On top of a charging dock stands a small infrared beacon that a robot must see from all round the room. We need its lid, which also has to turn the light sideways.

Measure from the upper rim of the clear lens ring, upward positive. The ring is 19.2 across at the rim, and its bore there is 15.9, narrowing by 1 degree downward. Its clear wall reaches from 0 down to -4. On the axis stands a 5 mm LED that shines straight up; its tip is at -3.5. The lid is glued to the ring and never opened.

The dock is dusted and knocked now and then, but carries no load here. The lid may rise 5 mm above the rim. It should look dark from outside, and no light is wanted upward. The yearly number is 100,000.

Light that goes straight up must leave level, and a 45 degree mirror does that. A post on the lid's axis therefore ends in a cone 1.5 mm high, from radius 1.8 down to 0.3, pointing at the LED. Its tip is at -3.0, 0.5 above the LED, and its whole slope lies between -3.0 and -1.5, opposite the clear wall. The cone catches the middle of the beam.

The lid is injection moulded in dark ABS, which blocks what goes past. Only the cone is painted silver, through a mask; a separate reflector would be one more piece to place.

The outside is 19.3 across, so it just covers the ring, and 2.7 high with a rounded edge. A spigot 15.8 across and 1 mm deep centres it in the bore, with a thin gap for glue, and its end is bevelled to find the bore. Between spigot and post the lid is hollowed to a 1.6 mm top, so the outer face doesn't sink there. Over the post, 3.7 thick, and the rim, 2.7 thick, it will still sink slightly. The post can't be thinner behind its cone, or it would lock in the mould, so the outer face needs a fine matt texture to hide the dips.

CAD program (FreeCAD, mm):

```python
"""Beacon cap: the lid. Here z counts from the floor under the dock, so the ring's upper rim is at LENS_TOP_Z, not at 0. LENS_D is the ring's width at its foot."""

import FreeCAD as App
import Part
from FreeCAD import Vector
from math import sin, tan

LENS_TOP_Z = 92.3
CAP_Z = 95.0
LENS_D = 21.5


def turned(*profile):
    """A profile of (r, z) corners, or (r, z, radius) where they are rounded, revolved about an upright axis."""
    points, turns, edges = [Vector(c[0], 0, c[1]) for c in profile], [], []
    for k, corner in enumerate(profile):
        p = points[k]
        if len(corner) < 3:
            turns.append((p,))
            continue
        r = corner[2]
        u = (points[k - 1] - p).normalize()
        v = (points[(k + 1) % len(points)] - p).normalize()
        half = u.getAngle(v) / 2
        turns.append((p + u * (r / tan(half)), p + (u + v).normalize() * (r / sin(half) - r), p + v * (r / tan(half))))
    for k, turn in enumerate(turns):
        edges.append(Part.LineSegment(turns[k - 1][-1], turn[0]).toShape())
        if len(turn) == 3:
            edges.append(Part.Arc(*turn).toShape())
    return Part.Face(Part.Wire(edges)).revolve(Vector(0, 0, 0), Vector(0, 0, 1), 360)


def make_beacon_cap():
    r, seat = LENS_D / 2 - 1.1, LENS_D / 2 - 2.85
    # the silvered cone hangs below its spigot, and throws the beacon's light all round
    return turned(
        (0, CAP_Z),
        (r - 0.2, CAP_Z, 0.7),
        (r, LENS_TOP_Z),
        (seat, LENS_TOP_Z),
        (seat - 0.02, LENS_TOP_Z - 0.7),
        (seat - 0.3, LENS_TOP_Z - 1),
        (seat - 1.2, LENS_TOP_Z - 1),
        (seat - 1.3, CAP_Z - 1.6),
        (1.85, CAP_Z - 1.6),
        (1.8, LENS_TOP_Z - 1.5),
        (0.3, LENS_TOP_Z - 3),
        (0, LENS_TOP_Z - 3),
    )


result = make_beacon_cap()
Part.show(result)
```
